Two of these hold each hinge plate to the plastic front of an eyeglass frame, and their heads are visible on the face. The stack, measured from the face, is 5.1 mm of acetate and then 0.8 mm of nickel silver, with a 1.05 mm hole through both. The hole is countersunk at the face, 90° and 1.8 mm across. The next rivet is 2.6 mm away. The load is a steady pull of up to 17 N, plus some side load as the temple is handled. The acetate can't take heat or a hard blow at assembly, and sweat reaches both ends. Four go into a frame, which makes 8,000 a year.

The joint has to close cold and fill its hole, so this is a solid nickel silver rivet, cold-headed from wire. It starts with a 1.0 mm shank that slides in. The press swells it to the full 1.05 mm, so the plate can't shift.

The head is a 90° cone, 1.8 mm across, with a 0.1 mm rim that stands proud of the face. It bears on the acetate over (1.8² − 1.05²) × π/4 = 1.7 mm², so 17 N gives 10 MPa, a third of the acetate's strength.

On the plate the tail is spread to a dome 1.6 mm across and 0.4 mm high. That leaves 1.0 mm between neighbouring tails. The grip is 5.9 mm.

The part in OpenSCAD (millimetres):

```openscad
// Front rivet.

$fn = 96;

SEAT_DEPTH = 5.1;
PLATE_T = 0.8;
RIVET_HOLE = 1.05;
HEAD_D = 1.8;
HEAD_PROUD = 0.1;
TAIL_D = 1.6;  // the spread tails
TAIL_H = 0.4;
FRONT_GRIP = SEAT_DEPTH + PLATE_T;
grip = FRONT_GRIP;

r = RIVET_HOLE / 2;
tail_r = (pow(TAIL_D / 2, 2) + pow(TAIL_H, 2)) / (2 * TAIL_H);  // radius of the domed tail
a = atan2(TAIL_H, TAIL_D / 2);  // half the angle of the dome's arc
steps = 24;  // segments along the dome's arc

rotate_extrude()
    polygon(concat(
        [
            [0, -grip - TAIL_H],
            [0, HEAD_PROUD],
            [HEAD_D / 2, HEAD_PROUD],
            [HEAD_D / 2, 0],
            [r, r - HEAD_D / 2],
            [r, -grip],
            [TAIL_D / 2, -grip]
        ],
        [
            for (i = [steps - 1 : -1 : 1])
                let (t = 2 * a * i / steps)
                [tail_r * sin(t), -grip - TAIL_H + tail_r * (1 - cos(t))]
        ]
    ));
```
